- Job: the only seal inside a 2 inch hygienic butterfly valve. It seals the disc, both stems and the joint between two body halves.
- Datum: pipe axis and the joint plane at mid-width.
- Recess: 60 mm diameter and 18 wide, widening to 24 outside 52 diameter, open to a 47.5 bore.
- Disc: a ball-shaped rim of 49 diameter, with flat shoulders about 17 across, 23 from the axis, where the stems leave.
- Stems: 13.9 diameter, crossing the axis, in 16 mm body bores. Bushes start 32.6 from the axis.
- Every sealing place wants 10 to 30% squeeze.
- It must stretch over one stem at assembly.
- 11 bar from either side; beer, milk fat, cleaning liquor at 90 °C, steam at 130 °C.
- 5,000 a year.

Milk fat rules out EPDM, which swells in it. FKM stands fat and the heat, though its life in hot caustic and steam needs a trial. The ring is compression moulded, with the core parting beside the band where the disc seals and two pins forming the stem holes.

A 47.5 mm bore leaves a 6.25 mm wall, and the 49 mm rim presses 0.75 mm into it: 12%. The width is 20.6 mm for an 18 mm recess, or 13%. The outer rib is 22 mm wide in its 24 mm groove, so it anchors the ring and leaves space for displaced rubber.

At the stems, flats 22 mm from the axis meet the shoulders, which press 1 mm into them. Collars of 15.8 mm with 13.4 mm holes fill the body bores; their 1.2 mm wall closes to 1.05. They end at 32 mm, just short of the bushes.

Beside the holes the rubber is thin, so both faces are relieved by 0.8 mm. Squeeze there is 27%; without the relief it would pass 30%.

The part in FreeCAD (millimetres):

```python
"""Seat. Axis Z, stem along Y."""

import math

import FreeCAD as App
import Part
from FreeCAD import Vector

BORE_D = 47.5
RECESS_D = 60
LOCK_W = 4
SEAT_W, SEAT_RIB_W, SEAT_EDGE = 20.6, 22, 0.5
SEAT_HOLE, SEAT_FLAT, SEAT_FLAT_W = 13.4, 22, 18  # stem seals
SEAT_COLLAR, COLLAR_D, RELIEF, RELIEF_R = 32, 15.8, 0.8, 40

bore, outer, rib = BORE_D / 2, RECESS_D / 2, RECESS_D / 2 - LOCK_W
origin = Vector(0, 0, 0)

side = [(bore, SEAT_W / 2), (rib, SEAT_W / 2), (rib + (SEAT_RIB_W - SEAT_W) / 2, SEAT_RIB_W / 2), (outer, SEAT_RIB_W / 2)]
points = [Vector(r, 0, -z) for r, z in side] + [Vector(r, 0, z) for r, z in side[::-1]]
corners = []  # start, middle and end of each rounded corner
for i, point in enumerate(points):
    back = (points[i - 1] - point).normalize()
    ahead = (points[(i + 1) % len(points)] - point).normalize()
    half = back.getAngle(ahead) / 2
    reach = SEAT_EDGE / math.tan(half)
    middle = (back + ahead).normalize() * (SEAT_EDGE / math.sin(half) - SEAT_EDGE)
    corners.append((point + back * reach, point + middle, point + ahead * reach))
edges = []
for i, (start, middle, end) in enumerate(corners):
    edges.append(Part.LineSegment(corners[i - 1][2], start).toShape())
    edges.append(Part.Arc(start, middle, end).toShape())
section = Part.Face(Part.Wire(edges))
seat = section.revolve(origin, Vector(0, 0, 1), 360)

# the disc's shoulders press on these
x = -SEAT_FLAT_W / 2
flat = Part.Face(Part.makePolygon([
    Vector(x, SEAT_FLAT, -SEAT_FLAT_W / 2),
    Vector(x, bore + 1, -SEAT_W / 2),
    Vector(x, bore + 1, SEAT_W / 2),
    Vector(x, SEAT_FLAT, SEAT_FLAT_W / 2),
    Vector(x, SEAT_FLAT, -SEAT_FLAT_W / 2),
])).extrude(Vector(SEAT_FLAT_W, 0, 0))
added = [flat, flat.mirror(origin, Vector(0, 1, 0))]

for way in (1, -1):  # collars, squeezed between the stems and their bores
    collar = Part.makeCylinder(COLLAR_D / 2, SEAT_COLLAR - rib, Vector(0, way * rib, 0), Vector(0, way, 0))
    end_edges = [e for e in collar.Edges if abs(e.CenterOfMass.y) > SEAT_COLLAR - 0.001]
    added.append(collar.makeChamfer(RELIEF, end_edges))
seat = seat.multiFuse(added).removeSplitter()

# stem holes; the faces are relieved beside them, where the rubber is thin
hole = Part.makeCylinder(SEAT_HOLE / 2, 2 * SEAT_COLLAR, Vector(0, -SEAT_COLLAR, 0), Vector(0, 1, 0))
relief = Part.makeCylinder(RELIEF_R, 2 * SEAT_COLLAR, Vector(0, -SEAT_COLLAR, SEAT_W / 2 + RELIEF_R - RELIEF), Vector(0, 1, 0))
for tool in (hole, relief, relief.mirror(origin, Vector(0, 0, 1))):
    seat = seat.cut(tool)

result = seat.removeSplitter()
Part.show(result)
```
